Leads to a robot's wrist motors twist by half a turn each way along the forearm's roll axis. One holder behind the roll joint and one in front of it keep the twist between them, and off the plugs. Design its upper half.

Measured from the seat that the holder stands on:
- The bundle is soft, about 8 mm thick, with its axis at 10 mm.
- The lower half ends at that height, and has two screw holes 18 mm apart, one on each side of the bundle.
- The M4 × 25 screws need 7 mm of thread in the seat below.
- The bundle has no conduit here, and its insulation must not be cut.
- It is fitted by hand through a small window, after the cables are laid.
- Two per robot, so 800 a year.

The screws fix the height. Of their 25 mm, 7 go into the seat, so the heads bear at 18 mm, and the clamp fills the 8 mm from the bundle's axis up to there.

It is a plain block, 26 wide, 14 long and 8 high, with a half-round trough of 7.7 on its underside. That is slightly less than the bundle, so the leads are held by a light squeeze over 12 mm of length and not by an edge. A little over 4 mm of material stays above the trough, which keeps the block from bending between its screws.

The two holes of 4.5 lie 18 apart, with almost 3 mm of wall to the trough. The piece is symmetrical, so it can't be put on the wrong way round through a small window.

Each end of the trough has a radius of 1 mm, which protects the insulation: the leads work against these ends whenever the forearm rolls, and square edges could cut them. The radii leave 12 of the block's 14 mm for full grip. The lower half needs the same radius of 1 mm at both ends of its trough, and that is asked of its designer.

PA12 is softer than metal against insulation, and the radii are printed with the block, so they take no extra work. Printed flat from powder, 800 small blocks share a few builds and need no mould.

CAD program (FreeCAD, mm):

```python
"""Branch clamp."""

import FreeCAD as App
import Part
from FreeCAD import Vector

LEAD_IN = 0.5
CLEARANCE = 4.5
SCREW_D = 4
GRIP = 18
POINTS = [(-9, 0), (9, 0)]
BORE = 7.7
CENTRE = 10
CLAMP_WIDTH = 14


def clamp_outline():
    """The half of a ring between two screw posts that lies over the cable's centre."""
    reach = POINTS[1][0] + SCREW_D
    r = BORE / 2
    y = -CLAMP_WIDTH / 2
    arc = Part.Arc(Vector(-r, y, CENTRE), Vector(0, y, CENTRE + r), Vector(r, y, CENTRE)).toShape()
    posts = Part.makePolygon([
        Vector(r, y, CENTRE),
        Vector(reach, y, CENTRE),
        Vector(reach, y, GRIP),
        Vector(-reach, y, GRIP),
        Vector(-reach, y, CENTRE),
        Vector(-r, y, CENTRE),
    ])
    return Part.Face(Part.Wire([arc] + posts.Edges))


def cleared(shape):
    """Clearance holes."""
    holes = [
        Part.makeCylinder(CLEARANCE / 2, GRIP + 2 * LEAD_IN, Vector(x, y, -LEAD_IN))
        for x, y in POINTS
    ]
    return shape.cut(holes)


part = clamp_outline().extrude(Vector(0, CLAMP_WIDTH, 0))
ends = [e for e in part.Edges if isinstance(e.Curve, Part.Circle)]
part = part.makeFillet(1, ends)  # the ends over which the leads bend
result = cleared(part)

Part.show(result)
```
